Our motor's holding brake needs the moving plate between electromagnet and friction disc, 20,000 a year.

Take the shaft axis as datum. The magnet is 105 mm across. Its inner pole reaches from 43 to 70 mm diameter and its outer pole from 90 to 105 mm. Six springs at 29.5 mm radius, in 7.8 mm pockets, push the plate away with 816 N in total. The disc's lining spans 74 to 88 mm, and a hub 46 mm in diameter turns in the middle.

Three fixed posts, 7 mm thick, stand at 48.8 mm radius, 120° apart. They guide the plate over its 0.15 mm travel and take its half of the 23 N m braking torque. The plate's thickness counts directly in that travel, which may vary by 0.04 mm over all parts. The magnet must pull it in against the springs.

The plate closes the magnet's circuit, so it is soft: mild steel S235. Its thickness sets the pull. All flux crosses the ring at 35 mm radius, 2π × 35 × 4.5 = 990 mm². At 1.7 T that is 1.68 mWb, or about 1,180 N over both poles, against 816 N of springs.

Holes for the posts won't work: a 7.4 mm hole at 48.8 mm radius would end exactly at the 52.5 mm rim. So there are three slots, open outward, with 0.2 mm of play a side. They end at 45.1 mm radius, outside the lining. Each takes 11,500/48.8/3 = 79 N, which is little for a 4.5 mm edge. Their mouths are rounded 2.4 mm.

The 48 mm bore clears the hub by 1 mm all round. The plate is blanked from strip and ground on both faces to 4.5 ± 0.01 mm, which leaves most of the 0.04 mm to the other parts.

The model, in CadQuery:

```python
"""Brake armature."""

import math

import cadquery as cq

BRAKE_D = 105
ARMATURE_T = 4.5
PLATE_BORE = 48
SPACER_D, SPACER_R, SPACER_ANGLE = 7, 48.8, 30

slots = (  # rides on the spacers
    cq.Workplane("XY")
    .polarArray(SPACER_R + 5, SPACER_ANGLE, 360, 3)
    .slot2D(10 + SPACER_D + 0.4, SPACER_D + 0.4)
    .extrude(ARMATURE_T)
)


def is_slot_mouth(edge):
    corner = edge.Center()
    return math.hypot(corner.x, corner.y) > BRAKE_D / 2 - 0.1 and abs(corner.y) > 1


armature = (
    cq.Workplane("XY")
    .circle(BRAKE_D / 2)
    .circle(PLATE_BORE / 2)
    .extrude(ARMATURE_T)
    .cut(slots)
    .edges("|Z")
    .filter(is_slot_mouth)
    .fillet(2.4)
)

result = armature
```
